Water gets spilt when a cleaning robot's tanks are filled and rinsed. This part keeps it off the computer and two circuit boards on the chassis floor below. Datum: the floor's top face at the robot's middle; y rearward.

- Computer: 175 × 100 with its feet, 44 high, centred at x 0, y −258.
- Boards: 150 × 88 at x −170, y −247, and 140 × 76 at x 168, y −245.
- Cables rise to 110 mm above the floor and leave rearward. Warm air must get out too.
- A steel shelf hangs above, its front edge 189 mm from the floor. It is already in place, so the part goes in from the front.
- On that way it passes two upright tabs, 30 wide and 48 high, at x ±110; their rear faces are at y −323.
- The floor can be tapped where needed.
- It sits over live 24 V circuits. 1,000 a year.

It has to be a roof with no seams that cannot short a board, so it is one injection moulding. The ABS is a V0 grade because of the live circuits.

The box is 506 mm wide and 129 high with 2.5 mm walls, which leaves at least 3 mm round the boards and some 15 mm above the cables. The front corners have a 38 mm radius, and the walls lean 1° so that it leaves the mould.

The rear is open from floor to roof, and the roof ends about 5 mm behind the rearmost board. Cables and warm air leave there, and the cover can slide back over everything from the front.

The roof is level, so with a plain rear edge some of the water on it would run off there, onto the cables and only 5 mm behind a live board. A lip 5 mm high and 2 mm thick along that whole edge sends the water to the front and the sides. The shelf leaves 55 mm above the lip, so the cover still slides in under it.

Two notches in the front wall, 36 wide and 50 high, let it pass the tabs, which then stand just ahead of the openings. An ear on each side takes one M4 screw into the floor, outside the box, where a short driver reaches it under the shelf.

The model, in CadQuery:

```python
"""Splash cover. Its origin is on the ground under the robot's middle, 249 mm below the chassis floor's top face."""

import math
import cadquery as cq

SIDES = (1, -1)
COVER_HOLE = 5.3  # for M4, with room for a moulding's scatter


def tan(degrees):
    return math.tan(math.radians(degrees))


PLATE_Z = 244
PLATE_T = 5
FLOOR_Z = PLATE_Z + PLATE_T
TAB_X = 110
FRONT_TAB_Z = 286


def oblong(width, height, radius):
    return cq.Sketch().rect(width, height).vertices().fillet(radius).reset()


def across(points, x0=-500, x1=500):
    """The prism of an outline drawn in (y, z), from x0 to x1."""
    return cq.Workplane("YZ", origin=(x0, 0, 0)).polyline(points).close().extrude(x1 - x0)


def flared(x, y, width, height, radius, z0, z1, draft):
    """A rounded block centred on (x, y), width x height at z0, which widens toward z1 by draft degrees."""
    grow = abs(z1 - z0) * tan(draft)
    start = oblong(width, height, radius).moved(cq.Location(cq.Vector(x, y, z0)))
    end = oblong(width + 2 * grow, height + 2 * grow, radius + grow).moved(cq.Location(cq.Vector(x, y, z1)))
    return cq.Workplane("XY").placeSketch(start, end).loft(ruled=True)


SPLASH_HALF, SPLASH_FRONT, SPLASH_REAR, SPLASH_TOP, SPLASH_WALL, SPLASH_LIP = 253, -316, -195, 378, 2.5, 5
SPLASH_EARS = [(s * (SPLASH_HALF + 8), -215) for s in SIDES]


def splash_cover():
    """A roof over the computer and the two boards, partly under the shelf. Air and looms pass its open rear, under the shelf."""
    def box(inset, z0, z1):
        depth = SPLASH_REAR + 60 - SPLASH_FRONT
        return flared(0, SPLASH_FRONT + depth / 2, 2 * (SPLASH_HALF - inset), depth - 2 * inset, 38 - inset, z0, z1, -1)

    cover = box(0, FLOOR_Z, SPLASH_TOP + SPLASH_LIP)
    for x, y in SPLASH_EARS:
        cover = cover.union(flared(x, y, 22, 24, 5, FLOOR_Z, FLOOR_Z + 3, -2))

    # the chassis's tabs pass the notches, and then stand before them
    for s in SIDES:
        cover = cover.cut(flared(s * TAB_X, SPLASH_FRONT, 36, 20, 3, FLOOR_Z - 1, FRONT_TAB_Z + 13, -1))

    rear = across([(SPLASH_REAR + 3, PLATE_Z - 30), (SPLASH_REAR - 4, SPLASH_TOP + 30), (0, SPLASH_TOP + 30), (0, PLATE_Z - 30)])
    over_roof = across([(-400, SPLASH_TOP), (SPLASH_REAR - 5, SPLASH_TOP), (SPLASH_REAR - 4, SPLASH_TOP + 30), (-400, SPLASH_TOP + 30)])  # it leaves a lip along the rear edge, which keeps water off the looms
    ear_holes = cq.Workplane("XY", origin=(0, 0, FLOOR_Z - 1)).pushPoints(SPLASH_EARS).circle(COVER_HOLE / 2).extrude(5)
    room = box(SPLASH_WALL, FLOOR_Z - 1, SPLASH_TOP - SPLASH_WALL)
    return cover.cut(rear).cut(over_roof).cut(ear_holes).cut(room)


result = splash_cover()
```
